Each forearm of a white ABS toy robot carries a small blue shield. Its flat-bottomed recess is 8.2 mm wide and 16 mm long, with a nearly square upper end and a well-rounded lower one. The arm's surface is curved, so the recess is only about half a millimetre deep. Two 2.7 mm holes on the centre line, 3.4 and 10.4 mm below the recess's upper edge, pass through a wall about 1 mm thick into the hollow arm. We need 200,000 a year. Children handle the arm constantly, and the shield must stay on under 90 N of pull.

With so shallow a recess, the joint has to come from the flat back and the pegs. ABS moulded to match the arm lets solvent cement fuse the two. Around the two holes the back offers about 109 mm², so 90 N is 0.83 MPa on the cement. The plate is 8 x 15.8 mm, which leaves 0.1 mm all round, and 1.6 mm thick, so it stands about 1 mm above the arm and reads as a separate shield. That leaves a low straight edge, so I round the front by 0.6 mm to make it harder to lift with a nail. Two 2.6 mm pegs hold it straight while the cement sets. At 2.6 mm long they come out inside the arm, where the gate's mark on one of them has room.

The part in build123d (millimetres):

```python
"""Forearm insert, the blue shield.

z = 0 is the shoulder's axis, 34.6 above the recess's upper edge; y = 0 is the recess's floor, and the shield's front faces -y.
"""

import math
from build123d import *

PIN_DRAFT = 0.6
TRIM_PEG_D = 2.6
INSERT_PEG_L = 2.6
INSERT_W = 8
INSERT_Z = (-50.5, -34.7)
INSERT_PEGS = [(0, -38), (0, -45)]


def tan(angle):
    return math.tan(math.radians(angle))


def at_y(y):
    """A sketch plane at y whose x and y are the product's x and z; it looks forward."""
    return Plane.XZ.offset(-y)


def cone(start, end, d, draft):
    run = Vector(end) - Vector(start)
    plane = Plane(start, z_dir=run)
    if not draft:
        return Solid.make_cylinder(d / 2, run.length, plane)
    return Solid.make_cone(d / 2, d / 2 + run.length * tan(draft), run.length, plane)


def pins_y(spots, y0, y1, d, draft=PIN_DRAFT):
    """Bosses or core pins along y at (x, z): d across at y0, growing toward y1."""
    return [cone((x, y0, z), (x, y1, z), d, draft) for x, z in spots]


def insert_outline(grow):
    low, high = INSERT_Z
    with BuildSketch() as sketch:
        with Locations((0, (low + high) / 2)):
            Rectangle(INSERT_W + 2 * grow, high - low + 2 * grow)
        fillet(sketch.vertices().group_by(Axis.Y)[0], INSERT_W / 2 - 0.3 + grow)
        fillet(sketch.vertices().group_by(Axis.Y)[-1], 0.8 + grow)
    return sketch.sketch


with BuildPart() as part:
    with BuildSketch(at_y(0)):
        add(insert_outline(0))
    extrude(amount=1.6)
    fillet(part.edges().group_by(Axis.Y)[0], 0.6)
    add(pins_y(INSERT_PEGS, -0.5, INSERT_PEG_L, TRIM_PEG_D, 0))

result = part.part
```
